Please design the arm-side half of a robot reducer's output, 3,000 a year. The arm-side face is height 0.

- Arm: 160 H7 recess, 3.5 deep; M10 at 38 kN on a 127 mm circle, number free; 8 mm pin at radius 71, in line with a crank.
- Upper half: three posts land at height 32. Six M10 × 30 screws (heads 16 × 10) at radius 51, 11.5° either side of the middles between cranks, each with a 12 × 1.5 O-ring; three 1:50 dowels on those middles at radius 36, from height 8 to 48, 10 mm at the tip.
- Three cranks at radius 43: 40 mm bearing cups from 18.25 up, each on a 1.5 mm spacer and a DIN 472 circlip, all fitted from above or below. 40 × 7 caps close these bores and a central one.
- Bearing ring: 142 mm bore, 14 to 30.1, on a 2 mm spacer.
- Lip seal: runs on 160 mm, 4.5 to 12.5.

Shock torque is 3,920 Nm.

C45, forged, turned and milled, is strong enough, since no ball or roller runs on this part. Dowel holes, ring seat and crank bores are finished with the upper half screwed on, so both halves' bearings line up.

One 160 mm hub serves as the arm's pilot and the seal's land. Plain turned C45, at some 200 HB, is too soft for the seal's lip, and the spiral left by turning can pump grease past it. Before the part is made, the hub must be specified as induction-hardened to at least 45 HRC and plunge-ground to Ra 0.2 to 0.8. Above it a 142.05 mm seat holds the bearing ring 0.05 tight, with a shoulder at 12 for the spacer.

The crank bores are 39.98 mm and run right through, with a circlip groove at height 15. Spacers can then be changed from the arm side.

Screw heads sit in 18 mm counterbores up to 18.5. That leaves 13.5 mm of steel under the heads and 16.5 mm of screw in the posts. A recess 7.5 mm deep puts its floor just beyond the dowels' ends, so they can be reached and drawn.

Fifteen M10 threads hold 15 × 38 kN × 0.15 × 0.0635 m = 5,430 Nm.

The part in FreeCAD (millimetres):

```python
"""Hold flange."""

import math
import FreeCAD as App
import Part
from FreeCAD import Vector

LEAD = 0.5  # chamfer on bores, spigots and edges
TAP_DRILL = {8: 6.8, 10: 8.5}
DRILL_POINT = 140
THREAD_RUNOUT = 4  # drilled beyond a blind thread
MID_Z = 43.5  # middle of the reducer, between its two cycloid discs
PIN_RING_W = 22  # land inside the reducer's case, between the outer rings of its two main bearings
INNER_RING_D = 142  # the lower inner ring
INNER_RING_Z = 18.5
INNER_RING_PRESS = 0.05
MAIN_SPACER_T = 2
CRANKS = 3
CRANK_R = 43
LAND_ANGLE = 180 / CRANKS  # posts and hole clusters lie between the cranks
DISC_ROOM = 23  # between the carrier halves
CENTRE_BORE = 36
MOUNT_CIRCLE = 127
SCREW_SPOTS = [(51, -11.5), (51, 11.5)]
DOWEL_D = 10  # at the small end
DOWEL_TAPER = 1 / 50
DOWEL_PRESS = 0.012  # as driven home
DOWEL_SPOTS = [(36, 0)]
DOWEL_GRIP = 16  # in the post
HUB_D = 160  # seal land, and h7 pilot for a recess 3.5 deep in the robot's arm
HUB_LEAD = (0.6, 1)  # lead-in for the seal's lip and that recess
SCREW_HOLE = 11
SCREW_BORE = 18
SCREW_Z = 18.5  # under the heads
SCREW_SEAL = (12, 1.5)  # O-rings under each post, round its two screws: bore and cord
SCREW_SEAL_DEPTH = 1.2  # squeezes it by 20 %
RECESS_D = 108
RECESS_DEPTH = 7.5
RECESS_LOBE_D = 42
FAR_M = 10  # fifteen screws of class 12.9 at 38 kN hold 5400 N m by a friction of 0.15
FAR_SPOTS = [(MOUNT_CIRCLE / 2, a) for a in (-39, -23, 0, 23, 39)]
FAR_DEPTH = 15
FAR_SINK = 10.8
FAR_PIN_D = 8  # H7 hole that clocks the arm
FAR_PIN_SPOT = (71, 0)
FAR_PIN_DEPTH = 8
WASHER_T = 1
CRANK_SPACER_T = 1.5
TAPER_OD = 40
TAPER_T = 13.25
CUP_PRESS = 0.02  # N6 bores, ground in line through both carrier halves
CRANK_BORE = TAPER_OD - CUP_PRESS
BORE_CLIP = dict(groove=42.5, slot=1.85, t=1.75, width=3.9, lug=5.8, hole=2.5, gap=7)
RING_Z0 = MID_Z - PIN_RING_W / 2
POST_Z0 = MID_Z - DISC_ROOM / 2
HUB_Z = RING_Z0 - INNER_RING_Z - MAIN_SPACER_T
CUP_Z0 = RING_Z0 - WASHER_T - TAPER_T
CLIP_Z0 = CUP_Z0 - CRANK_SPACER_T - BORE_CLIP["t"]
DOWEL_TIP_Z = POST_Z0 + DOWEL_GRIP
OVER = App.Rotation(Vector(1, 0, 0), 180)


def polar(radius, angle, centre=(0, 0)):
    return centre[0] + radius * math.cos(math.radians(angle)), centre[1] + radius * math.sin(math.radians(angle))


def on_lands(spots):
    """The same cluster on each of the three lands."""
    return [polar(radius, LAND_ANGLE + 360 * k / CRANKS + angle) for k in range(CRANKS) for radius, angle in spots]


CRANK_SPOTS = [polar(CRANK_R, 360 * k / CRANKS) for k in range(CRANKS)]


def section(points):
    """Half a turned piece, ready to revolve about z."""
    return Part.Face(Part.makePolygon([Vector(x, 0, z) for x, z in points + points[:1]]))


def blind_hole(d, depth, sink, core=None, angle=90):
    """A hole down from z = 0 with its chamfer and drill point; with a core, a thread and the tap drill beyond it."""
    end, r = (depth + THREAD_RUNOUT, core / 2) if core else (depth, d / 2)
    mouth = [(0, 0), (sink / 2, 0), (d / 2, (d - sink) / 2 / math.tan(math.radians(angle / 2))), (d / 2, -depth)]
    runout = [(r, -depth), (r, -end)] if core else []
    half = section([*mouth, *runout, (0, -end - r / math.tan(math.radians(DRILL_POINT / 2)))])
    return half.revolve(Vector(0, 0, 0), Vector(0, 0, 1), 360)


def crank_bore(z0, z1, groove_z, groove_d, groove_w, beyond_d):
    """Bore for a taper bearing's cup, with its lead-ins and a groove; beyond_d is its diameter above the groove, where the cup sits."""
    r, groove, top, beyond = CRANK_BORE / 2, groove_d / 2, groove_z + groove_w, beyond_d / 2
    half = section([(0, z0), (r + LEAD, z0), (r, z0 + LEAD), (r, groove_z), (groove, groove_z), (groove, top), (beyond, top),
                    (beyond, z1 - LEAD), (beyond + LEAD, z1), (0, z1)])
    return half.revolve(Vector(0, 0, 0), Vector(0, 0, 1), 360)


def dowel_wall(z):
    """A point on the wall of a dowel's taper hole."""
    return (DOWEL_D - DOWEL_PRESS + (DOWEL_TIP_Z - z) * DOWEL_TAPER) / 2, z


def dowel_hole(z0, z1):
    """The part of a dowel's taper hole between two heights, with its lead-in."""
    half = section([(0, z0), (dowel_wall(z0)[0] + LEAD, z0), dowel_wall(z0 + LEAD), dowel_wall(z1), (0, z1)])
    return half.revolve(Vector(0, 0, 0), Vector(0, 0, 1), 360)


hub, seat, cap, bore = HUB_D / 2, (INNER_RING_D + INNER_RING_PRESS) / 2, TAPER_OD / 2, CENTRE_BORE / 2
flange = section([
    (RECESS_D / 2, 0), (hub - HUB_LEAD[0], 0), (hub, HUB_LEAD[1]), (hub, HUB_Z), (seat, HUB_Z),
    (seat, POST_Z0 - 2 * LEAD), (seat - LEAD, POST_Z0), (bore, POST_Z0), (bore, CLIP_Z0), (cap, CLIP_Z0),
    (cap, RECESS_DEPTH + LEAD), (cap + LEAD, RECESS_DEPTH), (RECESS_D / 2, RECESS_DEPTH)
]).revolve(Vector(0, 0, 0), Vector(0, 0, 1), 360)

cuts = []
for x, y in CRANK_SPOTS:
    cuts.append(Part.makeCylinder(RECESS_LOBE_D / 2, RECESS_DEPTH, Vector(x, y, 0)))
    cuts.append(crank_bore(RECESS_DEPTH, POST_Z0, CLIP_Z0, BORE_CLIP["groove"], BORE_CLIP["slot"], CRANK_BORE).translated(Vector(x, y, 0)))
for x, y in on_lands(SCREW_SPOTS):
    cuts.append(Part.makeCylinder(SCREW_HOLE / 2, POST_Z0, Vector(x, y, 0)))
    cuts.append(Part.makeCylinder(SCREW_BORE / 2, SCREW_Z, Vector(x, y, 0)))
    cuts.append(Part.makeCylinder(SCREW_SEAL[0] / 2 + SCREW_SEAL[1], SCREW_SEAL_DEPTH, Vector(x, y, POST_Z0 - SCREW_SEAL_DEPTH)))
for x, y in on_lands(DOWEL_SPOTS):
    cuts.append(dowel_hole(RECESS_DEPTH, POST_Z0).translated(Vector(x, y, 0)))
for x, y in on_lands(FAR_SPOTS):
    hole = blind_hole(FAR_M, FAR_DEPTH, FAR_SINK, TAP_DRILL[FAR_M])
    cuts.append(hole.transformed(App.Placement(Vector(x, y, 0), OVER).toMatrix()))
pin_hole = blind_hole(FAR_PIN_D, FAR_PIN_DEPTH, FAR_PIN_D + 2 * LEAD)
cuts.append(pin_hole.transformed(App.Placement(Vector(*polar(*FAR_PIN_SPOT), 0), OVER).toMatrix()))

result = flange.cut(cuts).removeSplitter()
Part.show(result)
```
